Needed: the hub that joins a track sprocket to its gearbox shaft. Datum: the shaft's shoulder.
- The shaft is 19.98 in diameter and 29 long from the shoulder, which is 25 across. It has an M8 thread in its end for a bolt and a 32 mm washer.
- The key is 6 wide and 25 long with round ends, centred 14 from the shoulder. Its top is 12.5 from the axis.
- The sprocket is a steel disc 10 thick with a 42.3 bore, joined to the hub for good. It must sit from 10 to 20 from the shoulder, square to the shaft.
- Torque 55 N m at peak, in both directions; up to 800 N across the shaft.
- The sprocket must come off for service.
- Wet manure. 600 a year.

The hub has to weld well and carry a key, so it is turned from S235 bar. At 55 N m the key pushes with 5.5 kN at the shaft's surface. Over 19 mm of straight flank and 2.5 mm of height that is 116 MPa, about half the yield.

A 50 mm flange, 10 thick, sets the disc's distance from the shoulder and gives it a square face. The 42 mm seat centres the disc and runs on past it, to a total length of 30. The shaft ends 1 mm short of that, so the end washer clamps the hub and not the shaft.

Seat and bore are turned in one chucking to run true. Welding would pull a finished bore out of size, so it is reamed to 20 and the keyway broached after the disc is on. The keyway reaches 12.8 from the axis, clears the key by 0.3 and leaves 7.9 of wall under the seat at its corners.

The part in CadQuery (millimetres):

```python
"""Sprocket hub."""

import cadquery as cq

HUB_D, HUB_SEAT_D, HUB_L, HUB_SHOULDER = 50, 42, 30, 10
SHAFT_D = 20
KEY_W = 6
KEYWAY_TO = 12.8

bore = SHAFT_D / 2

# (radius, z) points, to be revolved about z
half_section = [
    (bore + 0.5, 0),
    (HUB_D / 2, 0),
    (HUB_D / 2, HUB_SHOULDER),
    (HUB_SEAT_D / 2, HUB_SHOULDER),
    (HUB_SEAT_D / 2, HUB_L - 1),
    (HUB_SEAT_D / 2 - 1, HUB_L),
    (bore, HUB_L),
    (bore, 0.5),
]

hub = cq.Workplane("XZ").polyline(half_section).close().revolve(360, (0, 0, 0), (0, 1, 0))
keyway = cq.Workplane("XY").box(KEYWAY_TO, KEY_W, HUB_L, centered=(False, True, False))

result = hub.cut(keyway)
```
